A swivelling head fetches microplates with a blade. It must also carry a 46 g barcode reader, which looks over the blade at the stored plates, and a sensor that sees whether a plate lies on the blade.

The datum is the swivel's axis at the height of the blade's top; x points along the blade, y to its left. The head plate is 6 mm thick. Its right edge is at y = -50 mm, with M3 threads at x = -18 and 0, 22.5 mm down. The reader hangs from a level face 107 mm up, by two M3 screws at x = -40, y = ±9 mm. The sensor looks across at x = -9 mm, 6 mm up; it has an 8.4 mm nose and two M3 screws 18 mm apart in line with x. A plate on the blade fills x = -17 to 111 and y = ±43 mm. The head turns at 120 deg/s. Build 100 a year.

One bent strip can reach from the head's edge, up past the plate and over to the reader, and can hold the sensor on its way. I choose 3 mm stainless steel, laser cut with a single bend, which needs no paint beside the labware.

The upright is 30 mm wide and stands against the head's edge, 7 mm from the plate's side. Sideways it has I = 30 x 3³ / 12 = 67.5 mm⁴. Over 132 mm that gives about 17 N/mm, so a 5 N knock moves the corner by 0.3 mm and the reader's aim soon settles.

At the top the strip turns inward, and a tongue 30 mm wide runs back to the reader's screws. Its underside is the 107 mm face.

The sensor's nose has a 9 mm hole in the upright. Its screws go into threads in the 3 mm steel, since nuts on the inside would stand towards the plate. Those threads are tapped in a jig; the holes for the head's and the reader's screws are 3.4 mm clearance holes.

CAD program (FreeCAD, mm):

```python
"""Reader bracket."""

import math

import FreeCAD as App
import Part
from FreeCAD import Vector

BLADE_T = 2
CARRIER_T = 7.5
MINI_H = 10
HEAD_T = 6
CARRIER_Z = -BLADE_T - CARRIER_T
HEAD_TOP = CARRIER_Z - MINI_H
HEAD_Z = HEAD_TOP - HEAD_T
HEAD_W = 100
BRACKET_T, BRACKET_X, BRACKET_TOP, BRACKET_SCREWS_X = 3, (-24, 6), 110, (-18, 0)
READER_X, READER_SCREWS = -40, 18
BLADE_EYE, EYE_D, EYE_PITCH = (-9, 6), 9, 18  # a sensor on the bracket sees the plate that lies on the blade
UP = Vector(0, 0, 1)
FORE = Vector(0, -1, 0)
CLEAR = {2.5: 2.9, 3: 3.4, 4: 4.5, 5: 5.5, 6: 6.6, 8: 9, 10: 11}


def block(x, y, z):
    return Part.makeBox(x[1] - x[0], y[1] - y[0], z[1] - z[0], Vector(x[0], y[0], z[0]))


def holes(points, way, d, depth):
    """Cylinders sunk from the points into a face that looks the given way."""
    return [Part.makeCylinder(d / 2, depth, p, way * -1) for p in points]


def folded(x, end_y, wall_y, top, bottom, t, r):
    """Section of the bent sheet at x: t is the thickness, r is the inside radius."""
    cy, cz = wall_y + t + r, top - t - r
    k = math.sqrt(0.5)

    def bend(radius):
        return Part.Arc(
            Vector(x, cy, cz + radius),
            Vector(x, cy - k * radius, cz + k * radius),
            Vector(x, cy - radius, cz),
        ).toShape()

    def line(a, b):
        return Part.LineSegment(Vector(x, *a), Vector(x, *b)).toShape()

    return Part.Face(Part.Wire([
        line((end_y, top), (cy, top)),
        bend(r + t),
        line((wall_y, cz), (wall_y, bottom)),
        line((wall_y, bottom), (wall_y + t, bottom)),
        line((wall_y + t, bottom), (wall_y + t, cz)),
        bend(r),
        line((cy, top - t), (end_y, top - t)),
        line((end_y, top - t), (end_y, top)),
    ]))


t, y, top = BRACKET_T, HEAD_W / 2 + BRACKET_T, BRACKET_TOP

section = folded(BRACKET_X[0], 15, -y, top, HEAD_Z - 1, t, t)
bracket = section.extrude(Vector(BRACKET_X[1] - BRACKET_X[0], 0, 0))
tongue = block((READER_X - 14, BRACKET_X[0]), (-15, 15), (top - t, top))  # the reader hangs from this tongue
bracket = bracket.fuse(tongue).removeSplitter()

bracket_screws = [Vector(x, -y, HEAD_TOP - HEAD_T / 2) for x in BRACKET_SCREWS_X]
reader_screws = [Vector(READER_X, i * READER_SCREWS / 2, top) for i in (-1, 1)]
blade_eye = Vector(BLADE_EYE[0], -y, BLADE_EYE[1])
eye_screws = [blade_eye + Vector(i * EYE_PITCH / 2, 0, 0) for i in (-1, 1)]

cuts = holes(bracket_screws, FORE, CLEAR[3], t)
cuts += holes(reader_screws, UP, CLEAR[3], t)
cuts += holes([blade_eye], FORE, EYE_D, t)
cuts += holes(eye_screws, FORE, 3, t)

result = bracket.cut(cuts)
Part.show(result)
```
